The spindle opens and shuts a small vacuum valve by hand, with about 0.5 N m. Heights are along its axis, from the valve body's inlet face.

The inlet is a 14 mm bore that ends in a flat seat at 5. Above it is a chamber, 25 across, up to the bonnet's underside at 31. The bonnet has a 9 mm smooth bore to 41.5, with a 1 mm lead-in at its mouth, and then an M6 thread to 50. The knob is pressed on above: its hole is 4.7 across and runs from 54 to 62 with the valve shut.

Open, the valve must pass as much as its 14 mm bore. It must seal at the seat and toward the outside, helium-tight, and the spindle mustn't screw out of the bonnet. Clean vacuum, 1,500 valves a year.

A lift of a quarter of the bore, 3.5 mm, opens the seat fully. I take 4 mm, four turns of M6. The gas must also get past the plate: in a 25 mm chamber only about 75 mm² stays open beside it, half the bore's area. A plate small enough for that chamber, 20.7 mm, would have no wall left outside its O-ring's groove. So the plate keeps its 23 mm, and I ask the body's designer to bore the chamber to 27 mm, which leaves 157 mm² against the bore's 154; the bonnet's O-ring, 28 mm inside, still lies outside it. Until the chamber is bored, the valve misses its full passage.

The spindle is turned from stainless bar. At its foot is a 23 mm plate with a face groove for a 2 mm O-ring. The ring is a 14.5 x 2, stretched on the groove's 15.3 mm inner wall, so that it lifts with the plate. The groove is 1.5 deep, so the plate comes to rest metal to metal on the seat and the ring can't be crushed.

Above the plate is a 13 mm collar that ends at 27. After 4 mm of lift it meets the bonnet at 31, and that stop keeps the spindle in.

The neck is 8.92 mm, a close slide in the bonnet's bore. Its O-ring sits at 34 when shut and 38 when open, always inside the smooth bore. The end has a 4.8 mm knurl, 0.1 over the knob's hole, to carry the hand's torque.

The model, in build123d:

```python
"""Valve spindle."""

import math
from build123d import *

GROOVES = {2: (2.7, 1.5), 2.5: (3.3, 1.9), 3: (4, 2.3)}  # cord: width and depth
RELIEF_W = 2
THREAD_RELIEF = 0.8
VALVE_L = 31
VALVE_SEAT = 5
VALVE_LIFT = 4
SPINDLE_M = 6
SPINDLE_BORE = 9
PLATE_D = 23
SEAT_SEAL = 16
SPINDLE_D = SPINDLE_BORE - 0.08
KNURL_D = 4.8
SPINDLE_SEAL = 34
SPINDLE_SHOULDER = 37
SPINDLE_END = 61
KNOB_HUB = 54
CUT = Mode.SUBTRACT


def corner(before, point, after, radius):
    """Start, middle and end of the arc that rounds a corner."""
    a, b = (before - point).normalized(), (after - point).normalized()
    half = math.radians(a.get_angle(b)) / 2
    reach = radius / math.tan(half)
    return point + a * reach, point + (a + b).normalized() * (radius / math.sin(half) - radius), point + b * reach


def path(points, radii, closed=False):
    """Straight runs through the points, with an arc at each corner that has a radius."""
    points = [Vector(p) for p in points]
    arcs = [corner(points[k - 1], p, points[(k + 1) % len(points)], r) if r else (p, p, p) for k, (p, r) in enumerate(zip(points, radii))]
    edges = []
    for k, arc in enumerate(arcs):
        if radii[k]:
            edges.append(Edge.make_three_point_arc(*arc))
        onward = arcs[(k + 1) % len(arcs)][0]
        if (closed or k < len(arcs) - 1) and (onward - arc[2]).length > 1e-6:
            edges.append(Edge.make_line(arc[2], onward))
    return Wire(edges)


def outline(*points):
    """A sketch through (u, v) or (u, v, corner radius)."""
    return Face(path([p[:2] for p in points], [p[2] if len(p) > 2 else 0 for p in points], closed=True))


def turned(*profile, places=(Location(),), mode=Mode.ADD):
    """Revolves a half section of (radius, z) or (radius, z, corner radius) about the z of each place."""
    body = Solid.revolve(Plane.XZ * outline(*profile), 360, Axis.Z)
    add([place * body for place in places], mode=mode)


def ring_groove(bore, place):
    """Face groove for a 2 mm cord, with its middle where a ring of that bore would lie; z of the place points into the metal."""
    wide, deep = GROOVES[2]
    inner, outer = bore / 2 + 1 - wide / 2, bore / 2 + 1 + wide / 2
    turned((inner, 0), (outer, 0), (outer, deep), (inner, deep), places=[place], mode=CUT)


def relief(radius, z, way, deep):
    """Half section of a groove that begins at z."""
    return [(radius - deep, z), (radius - deep, z + way * RELIEF_W)]


(wide, deep), collar, r, thread_r = GROOVES[2], VALVE_L - VALVE_LIFT, SPINDLE_D / 2, SPINDLE_M / 2
with BuildPart() as spindle:
    turned((0, VALVE_SEAT), (PLATE_D / 2, VALVE_SEAT), (PLATE_D / 2, VALVE_SEAT + 4), (6.5, VALVE_SEAT + 4, 1), (6.5, collar), (r, collar), (r, SPINDLE_SHOULDER),
           *relief(thread_r, SPINDLE_SHOULDER, 1, THREAD_RELIEF), (thread_r, SPINDLE_SHOULDER + RELIEF_W), (thread_r, KNOB_HUB - 0.5), (KNURL_D / 2, KNOB_HUB),
           (KNURL_D / 2, SPINDLE_END - 0.5), (KNURL_D / 2 - 0.3, SPINDLE_END), (0, SPINDLE_END))
    turned((r - deep, -wide / 2), (r, -wide / 2), (r, wide / 2), (r - deep, wide / 2), places=[Pos(0, 0, SPINDLE_SEAL)], mode=CUT)
    ring_groove(SEAT_SEAL, Pos(0, 0, VALVE_SEAT))

result = spindle.part
```
